A flat heating element, 2.5 mm thick, 56 wide and 160 long, must be pressed against a fixed spine. This part does the pressing, carries half of 387 W into an upward air stream, and closes the shell on its side.

Datum: the element's centre, x through its thickness, y across its width, z up from the foot.
- Our contact face is at x −1.25.
- Two corrugated strip springs, 9 wide and centred on y ±33, push towards +x with 240 N each, through four crests 40 apart. They are 1.4 thick as fitted and stand on lips at x −4.45, which reach from y ±28 outward.
- The shell's inner faces are at y ±37.7. Its opening, at x −40, runs between y ±27.45.

Before the springs go in, the part must move back 1.4 mm to let the element pass. It needs its own earth lead, on an M4 screw and nut near the foot.

The section is constant over 160 mm and must conduct well, so it is extruded in 6063-T6, then sawn and drilled.

The wall on the element is 3.2 mm thick. Flanges 1.8 mm thick continue it to y ±37.2, in front of the lips, which leaves exactly the springs' 1.4 mm. Each spring puts 60 N on the flange at each of its four crests, 5.5 mm from the flange's root. Spread at 45° to either side, a crest's load takes 11 mm of the root: 60 × 5.5 / (11 × 1.8² / 6) = 56 MPa, a third of 6063-T6's yield strength of 170 MPa.

Three 2 mm fins join the wall to the outer panel, so the panel gives off heat too. Ribs on the wall and fins add surface. The outer fins lie at y ±25 and bend outward near the panel, to meet its edges at y ±26.95. That leaves a 0.5 mm seam to the shell, and the same gap at the flanges' tips, so nothing binds when the part moves back. A 4.5 mm hole in one outer fin, 7 mm above the foot, takes the earth screw.

The model, in CadQuery:

```python
"""Pressure profile."""

from math import dist
import cadquery as cq

SCREW_HOLE = 4.5
SINK, SINK_H, WALL, SPINE, FIN, FIN_RIB = 80, 160, 2.3, 3.2, 2, 1.8
GROOVE_W, GROOVE_D, SIDE_PITCH = 4.6, 0.6, 8.6
PRESS_FIN_Y, PRESS_RIB_X, PRESS_RIB_Y, PRESS_KNEE, RIB_L = 25, -26.5, (8.5, 17), -28, 4.3
SEAM_Y, SEAM_W, ROOT_Y = 27.2, 0.5, 27.5
PRESS_EARTH = (-18, -PRESS_FIN_Y - FIN / 2, 7)
CARD_T = 1
COVER_T = 0.5
WIRE = 0.25
SLOT = CARD_T + 2 * WIRE + 2 * COVER_T

half, inner = SINK / 2, SINK / 2 - WALL
spine, edge, nose = SLOT / 2 + SPINE, PRESS_FIN_Y + FIN / 2, SEAM_Y - SEAM_W / 2


def outline(*points):
    """A polygon, extruded to the profile's length."""
    return cq.Workplane("XY").polyline(points).close().extrude(SINK_H)


def span(u0, u1, v0, v1):
    """A bar from u0 to u1 and v0 to v1, of the profile's length."""
    return outline((u0, v0), (u1, v0), (u1, v1), (u0, v1))


def flute(y):
    """A shallow groove at y in the outer face."""
    return outline(
        (-half, y - GROOVE_W / 2),
        (-half + GROOVE_D, y - GROOVE_W / 2 + GROOVE_D),
        (-half + GROOVE_D, y + GROOVE_W / 2 - GROOVE_D),
        (-half, y + GROOVE_W / 2),
    )


# pressure wall, its fins and ribs
profile = (
    span(-spine, -SLOT / 2, 0, ROOT_Y)
    .union(outline(
        (-spine, edge - FIN), (PRESS_KNEE, edge - FIN), (-inner, nose - FIN), (-inner, nose),
        (PRESS_KNEE, edge), (-13, edge), (-11.5, ROOT_Y), (-spine, ROOT_Y),
    ))
    .union(span(-inner, -spine, 0, FIN / 2))
)
for y in PRESS_RIB_Y:
    profile = profile.union(span(-spine - RIB_L - 0.7, -spine, y - FIN_RIB / 2, y + FIN_RIB / 2))
profile = (
    profile
    .union(span(PRESS_RIB_X - FIN / 2, PRESS_RIB_X + FIN / 2, 0, FIN / 2 + RIB_L))
    .union(span(PRESS_RIB_X - FIN / 2, PRESS_RIB_X + FIN / 2, edge - FIN - RIB_L, edge - FIN))
    # the wall's flange
    .union(span(-SLOT / 2 - FIN_RIB, -SLOT / 2, 0, inner - SEAM_W))
    # outer wall, up to the seam
    .union(span(-half, -inner, 0, nose))
)

# grooves
for k in range(4):
    profile = profile.cut(flute(k * SIDE_PITCH))

profile = profile.union(profile.mirror("XZ"))

# round the corners wherever the radius has room
sharp = [
    (PRESS_KNEE, edge),
    (PRESS_KNEE, edge - FIN),
    (-inner, nose),
    (PRESS_RIB_X - FIN / 2, edge - FIN),
]
profile = (
    profile.edges("|Z")
    .filter(lambda e: all(dist((e.Center().x, abs(e.Center().y)), p) > 0.01 for p in sharp))
    .fillet(0.4)
)

# for its own earth screw
profile = profile.cut(
    cq.Workplane("XZ", origin=PRESS_EARTH).circle(SCREW_HOLE / 2).extrude(-FIN)
)

result = profile
```
